- Presses the two ends of a toothed belt into a clamp, so that the belt can pull a slide. A plate reader has two such clamps.
- Datum: middle of the clamp's slot. The slot is 24 mm long, 6.5 mm high and 3.2 mm wide, open at both ends and below.
- The belt is 6 mm high and 1.38 mm thick over its teeth. Its ends meet in the slot, five teeth each, facing a row of tooth pockets 0.75 mm deep.
- Two M3 set screws push from the opposite side, 7 mm either side of the middle and at half the belt's height.
- The motor pulls the belt with at most 22 N.
- The jaw is slid in from one end of the slot, after the belt and before the screws.
- Warm chamber, up to 50 °C.
- Quantity: 2,000 a year.

The set screws alone would dig into the rubber at two points and leave the other teeth loose. A stiff strip between them and the belt spreads the force over both ends. The pockets then carry the 22 N pull, about 4.4 N for each of five teeth, and the jaw only keeps the teeth in.

- **Material:** stainless 304, which the screw tips barely mark and which needs no coating.
- **Thickness:** 1.5 mm. With the belt's 1.38 mm that makes 2.88 mm, so both slip into the 3.2 mm slot with 0.3 mm to spare, even before the teeth sink into their pockets.
- **Length and height:** 22 x 6 mm. The strip covers the belt's full width and all ten teeth, and stays 1 mm inside each end of the clamp.

It is a plain rectangle without holes, so it fits either way round. I laser-cut it from sheet and tumble off the burrs, which could cut the belt.

The part in CadQuery (millimetres):

```python
"""Belt jaw, drawn lying flat. Origin: middle of the face on the belt, not of the slot; x runs along the slot, z toward the set screws."""

import cadquery as cq

JAW = (22, 6, 1.5)


def make_block(length, width, high):
    return cq.Workplane("XY").box(length, width, high, centered=(True, True, False))


result = make_block(*JAW)
```
